Base of a 0.4 kg indoor tracked robot; it locates four gearmotors and carries everything else. Datum: middle of its underside, x across, y rearward, z up, in mm.

- Gearmotors: 11.9 high, 9.9 wide, 25.1 long; axes y ±48.45, z 7.5; faces x ±29.25. Each has a 4 mm shaft boss, M1.6 threads 4.5 above and below the axis, and leads at its inner end. A rubber pad under the lid holds it down.
- Wheels: inner faces x ±32.2, hollow from a 5.4 mm hub out to a radius of 10; the hub is set back 0.6.
- Battery: 51 x 60 x 12.6, centred at y −5, with 0.5 pads under and over.
- Circuit board: underside z 4.6, M2.5 screws at (±24.5, 33.7); its jack reaches y 41.
- Lid on top, z 16: M3 screws at (±23, ±41) and (−15, 41), up to 6 deep.
- Front face: two countersunk M3 screws from below at (±7.2, −40.4), pulling 134 N each in a crash.

Motors stall at 0.055 N m. We need 1,000 a year.

The motors must sit square and close, and 1,000 a year doesn't pay for a casting tool, so I mill 6061-T6 in two set-ups. Everything that locates the motors is cut in the first. The side holes are drilled in a jig.

The block is 62.5 x 110 x 16 mm, which leaves 0.95 mm to each wheel. Motor seats have 0.1 mm of play across and 0.3 mm along. Their corners are drilled out at 3.2 mm, because a cutter's radius would hold the square gearbox off its walls. Shaft slots 4.2 mm wide open upward, so each motor drops in. The upper M1.6 thread then faces the open slot, so the screw goes through the 2 mm wall into the lower one. Its head stands 1.3 mm out, into the wheel's hollow, and clears the hub.

The floor is 1.55 mm thick. The bay steps round the M3 threads and reaches y 41.5 between them for the jack. Two ledges at z 4.6 carry the board, and narrow slots between the motors take the leads.

CAD program (build123d, mm):

```python
"""Chassis. Its underside is at z = 0; AXLE_Z, BAY_Z, MOTOR_SCREW_Z and CHASSIS_Z are heights above the ground."""

import math
from build123d import *

WHEELBASE = 96.9
TRACK_H = 29.8
AXLE_Y, AXLE_Z = WHEELBASE / 2, TRACK_H / 2
MOTOR_H, MOTOR_W = 11.9, 9.9
GEARBOX_L = 9.1
CAN_L = 15
BOSS_L = 1
FACE_HOLE_OFFSET = 4.5
CHASSIS_W, CHASSIS_L, CHASSIS_H, CHASSIS_Z = 62.5, 110, 16, 7.4
EDGE_BREAK, CORNER_R = 0.3, 0.5
SIDE_WALL, BAY_REAR, BAY_CORNER_R = 2, 41.5, 2.5  # battery bay
BOSS_REACH, BOSS_CORNER_R = 3.7, 1.5  # metal round the lid's screws
LEDGE_Y, LEDGE_H = 30.5, 4.6  # two ledges carry the base board
SEAT_PLAY, SEAT_END_PLAY = 0.1, 0.3  # motor in its seat, across and along
RELIEF_D, RELIEF_INSET = 3.2, 1.1  # drilled corners of the motor seats
TAG_SLOT_W, WIRE_WAY_W = 3.4, 4.6  # ways for the motor leads
SHAFT_SLOT_W = 4.2
DECK_SCREW_X, DECK_SCREW_Y = 23, 41
TAP_DEPTH = 7
TAP_DRILL_D = 2.5
TAP_DRILL_DEPTH = 9
BOSS_X, BOSS_Y = DECK_SCREW_X - BOSS_REACH, DECK_SCREW_Y - BOSS_REACH
MOTOR_X = CHASSIS_W / 2 - SIDE_WALL
SEAT_L, SEAT_W = GEARBOX_L + CAN_L + BOSS_L + SEAT_END_PLAY, MOTOR_W + SEAT_PLAY
BAY_Z = AXLE_Z - MOTOR_H / 2
FLOOR_T = BAY_Z - CHASSIS_Z
SHAFT_SLOT_FLOOR = AXLE_Z - SHAFT_SLOT_W / 2 - CHASSIS_Z
MOTOR_SCREW_HOLE_D = 1.8
MOTOR_SCREW_Z = AXLE_Z - FACE_HOLE_OFFSET
BASE_SCREWS = [(24.5 * side, 33.7) for side in (1, -1)]
BASE_THREAD = 2.5
M3 = 3
M3_CLOSE = 3.2
M3_SINK_D = 6.72
PLATE_SCREWS = [(7.2 * side, -40.4) for side in (1, -1)]
POST_SCREWS = [(-15, DECK_SCREW_Y), (-DECK_SCREW_X, DECK_SCREW_Y)]
ON_FLOOR = (Align.CENTER, Align.CENTER, Align.MIN)
UPSIDE_DOWN = Rot(X=180)
CORNERS = [(1, -1), (1, 1), (-1, 1), (-1, -1)]


def vertices_at(sketch, *points):
    """The sketch's corners at these points and at their mirror images across x = 0."""
    return [v for v in sketch.vertices() if any(math.dist((abs(v.X), v.Y), p) < 0.01 for p in points)]


DECK_SCREWS = [(sx * DECK_SCREW_X, sy * DECK_SCREW_Y) for sx, sy in CORNERS if (sx, sy) != (-1, 1)]  # the fourth corner is in POST_SCREWS
SEATS = [(sx * (MOTOR_X - SEAT_L / 2), sy * AXLE_Y) for sx, sy in CORNERS]
RELIEFS = [(x + sx * (SEAT_L / 2 - RELIEF_INSET), y + sy * (SEAT_W / 2 - RELIEF_INSET)) for x, y in SEATS for sx, sy in CORNERS]


def bay_corners(ledges):
    """Counter-clockwise round the bay, which is stepped round the screw bosses at the rear and, lower down, round the ledges."""
    rear, post_boss = LEDGE_Y if ledges else BOSS_Y, POST_SCREWS[0][0] + BOSS_REACH
    right_ledge = [(-BOSS_X, BOSS_Y), (-BOSS_X, LEDGE_Y)] if ledges else []
    return [(MOTOR_X, -BOSS_Y), (MOTOR_X, rear), (BOSS_X, rear), (BOSS_X, BAY_REAR), (post_boss, BAY_REAR), (post_boss, BOSS_Y), *right_ledge, (-MOTOR_X, rear), (-MOTOR_X, -BOSS_Y)]


def rounded_outline(corners, outer_r, inner_r):
    """A counter-clockwise polygon, with one radius on the corners that stand out and another on those that stand in."""
    with BuildSketch() as outline:
        Polygon(*corners, align=None)
        for before, at, after in zip(corners[-1:] + corners, corners, corners[1:] + corners[:1]):
            turns_left = (Vector(at) - Vector(before)).cross(Vector(after) - Vector(at)).Z > 0
            fillet(outline.vertices().sort_by_distance((*at, 0))[0], outer_r if turns_left else inner_r)
    return outline.sketch


def bay_outline(ledges):
    return rounded_outline(bay_corners(ledges), BAY_CORNER_R, BOSS_CORNER_R)


above_ledges, floor = bay_outline(False), bay_outline(True)
with BuildPart() as chassis:
    with BuildSketch():
        RectangleRounded(CHASSIS_W, CHASSIS_L, CORNER_R)
    extrude(amount=CHASSIS_H)
    # Bay, with a wire way from each end to the slot between the motors' solder tags
    extrude(Plane.XY.offset(LEDGE_H) * above_ledges, amount=CHASSIS_H, mode=Mode.SUBTRACT)
    with BuildSketch(Plane.XY.offset(FLOOR_T)) as bay:
        add(floor)
        Rectangle(WIRE_WAY_W, WHEELBASE)
        with Locations((0, AXLE_Y), (0, -AXLE_Y)):
            Rectangle(2 * MOTOR_X - SEAT_L, TAG_SLOT_W)
        fillet(vertices_at(bay, (WIRE_WAY_W / 2, BAY_REAR), (WIRE_WAY_W / 2, -BOSS_Y)), BOSS_CORNER_R)
    extrude(amount=CHASSIS_H, mode=Mode.SUBTRACT)
    # Seats for the 11.9 x 9.9 gearmotors
    with BuildSketch(Plane.XY.offset(FLOOR_T)):
        with Locations(*SEATS):
            Rectangle(SEAT_L, SEAT_W)
        with Locations(*RELIEFS):
            Circle(RELIEF_D / 2)
    extrude(amount=CHASSIS_H, mode=Mode.SUBTRACT)
    with Locations(*[(sx * MOTOR_X, sy * AXLE_Y, SHAFT_SLOT_FLOOR) for sx, sy in CORNERS]):
        Box(4 * SIDE_WALL, SHAFT_SLOT_W, CHASSIS_H, align=ON_FLOOR, mode=Mode.SUBTRACT)
    faces = chassis.faces().group_by(Axis.Z)
    chamfer(faces[-1].edges() + faces[0].edges(), EDGE_BREAK)
    # M3 holes for the lid's five screws
    with Locations(*[(x, y, CHASSIS_H) for x, y in DECK_SCREWS + POST_SCREWS]):
        CounterSinkHole(M3 / 2, M3 / 2 + EDGE_BREAK, TAP_DEPTH, 90)
        Hole(TAP_DRILL_D / 2, TAP_DRILL_DEPTH)
    # M2.5 holes for the base board, and holes for the screws of front plate and gearboxes
    with Locations(*BASE_SCREWS):
        Hole(BASE_THREAD / 2)
    with Locations(*[Pos(at) * UPSIDE_DOWN for at in PLATE_SCREWS]):
        CounterSinkHole(M3_CLOSE / 2, M3_SINK_D / 2, counter_sink_angle=90)
    with Locations(*[(sx * MOTOR_X, sy * AXLE_Y, MOTOR_SCREW_Z - CHASSIS_Z) for sx, sy in CORNERS]):
        Cylinder(MOTOR_SCREW_HOLE_D / 2, 4 * SIDE_WALL, rotation=(0, 90, 0), mode=Mode.SUBTRACT)

result = chassis.part
```
